Our suction tool hangs under a plate on the gantry's arm. Two of these parts carry the tool's cross bars, so we need 120 a year.

Take the middle of the plate as datum. The plate is 200 mm wide along your part, and has M5 clearance holes for it at ±80 mm. The cross bars pass underneath at ±375 mm. They are 20 mm square and held by one M5 screw each, from below. Customers who fit shorter rows of cups shift them inward, without drilling.

The vacuum fittings stand up to 28 mm above the tops of the cross bars, and must stay clear of the plate. In the hardest stop each cross bar pulls with 150 N. Keep it light, as the lift carries every gram.

Bars that are moved without drilling call for a slot along the whole length. I use catalogue T-slot profile, 20 x 40 mm with 6 mm slots, in anodised 6063. Sliding M5 nuts take the plate above and the bars below, so the part is just sawn and needs no holes.

It stands upright. Its 40 mm height keeps the plate 12 mm above the vacuum fittings, and makes it far stiffer than a 20 mm square bar. The pull draws it away from the plate's edge, so the lever starts at the plate's screw. From there at 80 mm to the cross bar at 375 mm, 150 N gives 44 N m. With a section modulus of about 2,600 mm³ that is 17 MPa.

The length is 800 mm. A cross bar ends at 385 mm from the middle, so 15 mm remain beyond it at each end. The lower slot is free from end to end, as the plate's nuts sit in the upper one.

The model, in CadQuery:

```python
"""Tool spine."""

import cadquery as cq

SIDES = (-1, 1)

BAR = 20
SPINE_L = 800
SLOT_6 = dict(cell=BAR, mouth=6.2, lip=1.6, wide=10.4, side=3.8, floor=5.8, deep=6, core=4.2, r=1.5)


def slot_cutter(series, length):
    """One T-slot along X, open towards -Z, for a cell centred on the X axis."""
    half = [(series["mouth"] / 2, 0), (series["mouth"] / 2, series["lip"]), (series["wide"] / 2, series["lip"]), (series["wide"] / 2, series["side"]), (series["floor"] / 2, series["deep"])]
    slot = [(-u, v) for u, v in half] + half[::-1]
    return (
        cq.Workplane("YZ", origin=(-length / 2, 0, -series["cell"] / 2))
        .polyline(slot)
        .close()
        .extrude(length)
    )


def void_cutter(width, height, r, length):
    """A round-cornered void along X."""
    section = cq.Sketch().rect(width, height).vertices().fillet(r)
    return cq.Workplane("YZ", origin=(-length / 2, 0, 0)).placeSketch(section).extrude(length)


cell = SLOT_6["cell"]
core = SLOT_6["core"]

spine = cq.Workplane("XY").box(SPINE_L, cell, 2 * cell).edges("|X").fillet(SLOT_6["r"])

slot = slot_cutter(SLOT_6, SPINE_L)
core_void = void_cutter(core, core, core / 2 - 0.01, SPINE_L)

for side in SIDES:
    centre = (0, 0, side * cell / 2)
    # both flanks of the cell and its outer end
    for angle in (90, 270, 0 if side < 0 else 180):
        spine = spine.cut(slot.rotate((0, 0, 0), (1, 0, 0), angle).translate(centre))
    spine = spine.cut(core_void.translate(centre))

# void between the two cells
spine = spine.cut(void_cutter(0.84 * cell, 0.32 * cell, 1, SPINE_L))

result = spine
```
